Customers want the supply cable from any of four directions, so this motor's terminal box must go on in quarter turns. Sizes count from the top face and middle of the housing's pedestal.

- Pedestal: bare aluminium, M4 threads on a 47 mm square. A gasket frame, 63 mm outside and 55 inside, is squeezed from 4 to 3.2 mm.
- Terminal board: 53 x 35 mm, 3 mm up. It stays put when the box is turned.
- Lid: 5 mm high, skirt 79.6 mm square inside and 1.5 mm deep, M4 screws on a 71 mm square. It rests on the box's corners. Its gasket, 3.1 mm wide, runs inside the screws, 79 mm across the sides and 94 across the diagonals.
- Gland: M20 x 1.5, standing out 27 mm. It must stay behind the flange face, 71.5 mm forward.
- Earth: an M4 screw inside, bonded to the housing.
- Height: 74.7 mm at most, cable included.

IP55; 20,000 a year.

To turn in quarter steps, the floor has to be alike on all four sides. Its opening is a cross, 55 mm long each way with arms 37 mm wide, so the 53 x 35 mm board clears it in every position.

Round each screw hole a foot stands 3.2 mm below the floor. The feet stop the box on the pedestal, so the screws can't crush the gasket. They are faced bare, as are the screw seats and the earth post, so the box itself carries the earth to the housing. A plastic box would need a separate link.

The gland goes through the wall. On the lid it would reach 42.7 + 5 + 27 = 74.7 mm, with nothing left for the cable. Its boss ends 43 mm from the middle, so the gland ends at 70 mm, behind the flange face.

The box is die-cast A380 with 3 mm walls, and a slide forms the gland's boss. The inside is eight-sided, which leaves solid corners for the lid's screws outside the seal.

CAD program (build123d, mm):

```python
"""Terminal box. The earth post, the screws' seats and the feet are cut to bare metal, which carries the protective earth.

z = 0 is the underside of the floor, 3.2 mm above the pedestal's top face. The gland points to +y.
"""

from math import radians, tan
from build123d import *

DRAFT, STOCK = 1.5, 0.5
SLOPE = tan(radians(DRAFT))
PITCH = {4: 0.7, 5: 0.8, 6: 1}
CLEAR = {4: 4.5, 5: 5.8, 6: 6.6}
BOX_SCREWS = 47
BASE_GASKET_T = 4
SQUEEZE = 0.2
STOP_R, STOP_H = 4, BASE_GASKET_T * (1 - SQUEEZE)  # four feet set the gasket's squeeze, and bond the box to the housing by bare faces
BOX_W, BOX_H, BOX_FOOT, BOX_CHAMFER, BOX_WALL, BOX_CORNER = 79, 39.5, 62, 6.5, 3, 44.5
BOX_OPENING, SPOT_D, EARTH_X, EARTH_Z, EARTH_TAP = BOX_SCREWS + 2 * STOP_R, 8.5, -31.5, 16, 9.7
LID_SCREWS = 71
LID_TAP = 9.7
GLAND_D = 20
GLAND_Y = 43
GLAND_Z = 24.5
UP = (Align.CENTER, Align.CENTER, Align.MIN)
DOWN = (Align.CENTER, Align.CENTER, Align.MAX)


def outline(*corners):
    """A polygon; a third number at a corner is its radius."""
    with BuildSketch() as sketch:
        Polygon(*[corner[:2] for corner in corners], align=None)
        for u, v, *radius in corners:
            if radius:
                fillet(sketch.vertices().sort_by_distance((u, v, 0))[0], *radius)
    return sketch.sketch


def revolved(*corners):
    with BuildPart() as body:
        with BuildSketch(Plane.XZ):
            add(outline(*corners))
        revolve(axis=Axis.Z)
    return body.part


def octagon(half, diagonal, radius=3):
    with BuildSketch() as sketch:
        Rectangle(2 * half, 2 * half)
        Rectangle(2 * diagonal, 2 * diagonal, rotation=45, mode=Mode.INTERSECT)
        fillet(sketch.vertices(), radius)
    return sketch.sketch


def drafted(length, width, root, top, radius=0):
    """A block that stands from z = root to top, where it measures length x width."""
    grow = (top - root) * SLOPE
    with BuildPart() as block:
        with BuildSketch(Plane.XY.offset(root)) as base:
            Rectangle(length + 2 * grow, width + 2 * grow)
            if radius:
                fillet(base.vertices(), radius + grow)
        extrude(amount=top - root, taper=DRAFT)
    return block.part


def tapped(d, depth):
    """A blind thread, down from z = 0; the drill goes 1.6 pitches further."""
    core, floor = (d - PITCH[d]) / 2, depth + 1.6 * PITCH[d]
    return revolved((0, 0), (d / 2, 0), (d / 2, -depth), (core, -depth), (core, -floor), (0, -floor - 0.6 * core))


def pin(d, depth=13.5):
    """The die's pin that cores a hole for a thread, down from z = 0."""
    r = (d - PITCH[d]) / 2 - 0.05
    return revolved((0, STOCK), (r, STOCK), (r - depth * SLOPE, -depth), (0, -depth))


def at(places, shape):
    return [place * shape for place in places]


def square(size, z=0):
    return [Pos(u * size / 2, v * size / 2, z) for u in (-1, 1) for v in (-1, 1)]


EARTH_POST = Pos(EARTH_X, 0, EARTH_Z)
GLAND = Pos(0, GLAND_Y, GLAND_Z) * Rot(-90, 0, 0)


def cross(width, land):
    """A square opening, less a land round each of the box's screws"""
    with BuildSketch() as opening:
        Rectangle(width, width)
        with Locations(*square(BOX_SCREWS + 2 * land)):
            RectangleRounded(4 * land, 4 * land, land, mode=Mode.SUBTRACT)
        fillet([corner for corner in opening.vertices() if max(abs(corner.X), abs(corner.Y)) > width / 2 - 0.1], 1.5)
    return opening.sketch


def box_room():
    with BuildPart() as room:
        with BuildSketch(Plane.XY.offset(BOX_H)):
            add(octagon(BOX_W / 2 - BOX_WALL, BOX_CORNER))
        extrude(amount=BOX_CHAMFER + 1.5 - BOX_H, taper=1)
        knee = room.faces().sort_by(Axis.Z)[0]
        with BuildSketch(Plane.XY.offset(BOX_WALL)) as floor:
            add(octagon(BOX_FOOT / 2 - 0.3, BOX_CORNER - 2.5, 2))
        loft([knee, *floor.sketch.faces()], ruled=True)
        with Locations((EARTH_X - 2.3, 0)):
            add(drafted(12, 8, BOX_WALL, EARTH_Z + STOCK, 1.5), mode=Mode.SUBTRACT)
    return room.part


def box_pins():
    return at(square(LID_SCREWS, BOX_H), pin(4, 9))


def terminal_box_casting():
    """Its floor is open alike on all four sides, so that it goes on with the gland toward any of them"""
    with BuildPart() as box:
        with BuildSketch(Plane.XY.offset(BOX_H)):
            RectangleRounded(BOX_W, BOX_W, 3.5)
        extrude(amount=BOX_CHAMFER - BOX_H, taper=1)
        knee = box.faces().sort_by(Axis.Z)[0]
        with BuildSketch() as foot:
            RectangleRounded(BOX_FOOT, BOX_FOOT, 2)
        loft([knee, *foot.sketch.faces()], ruled=True)
        with Locations(GLAND):
            Cone(GLAND_D / 2 + 3.5, GLAND_D / 2 + 3, 6, align=DOWN)
        add(box_room(), mode=Mode.SUBTRACT)
        with Locations(*square(BOX_SCREWS)):
            Cone(STOP_R - 0.3, STOP_R, STOP_H + STOCK, align=DOWN)
        with Locations(*square(BOX_SCREWS, BOX_WALL)):
            Cone(CLEAR[4] / 2 + 0.25, CLEAR[4] / 2, BOX_WALL + STOP_H + STOCK, align=DOWN, mode=Mode.SUBTRACT)
        with Locations(GLAND):
            Cone(GLAND_D / 2 - 1.5, GLAND_D / 2 - 1.2, 8, align=DOWN, mode=Mode.SUBTRACT)
        extrude(cross(BOX_OPENING, STOP_R + 1), amount=BOX_WALL, mode=Mode.SUBTRACT)
        add(box_pins(), mode=Mode.SUBTRACT)
    return box.part


BOX_SEATS = square(BOX_SCREWS, BOX_WALL - STOCK)

with BuildPart() as box:
    add(terminal_box_casting())
    with Locations(EARTH_POST, *BOX_SEATS):
        Cylinder(SPOT_D / 2, 1, align=UP, mode=Mode.SUBTRACT)
    with Locations((0, 0, -STOP_H)):
        Box(BOX_W, BOX_W, 1, align=DOWN, mode=Mode.SUBTRACT)
    add([*at(square(LID_SCREWS, BOX_H), tapped(4, LID_TAP)), EARTH_POST * tapped(4, EARTH_TAP)], mode=Mode.SUBTRACT)
    with Locations(GLAND):
        Cylinder(GLAND_D / 2, 8, align=DOWN, mode=Mode.SUBTRACT)

result = box.part
```
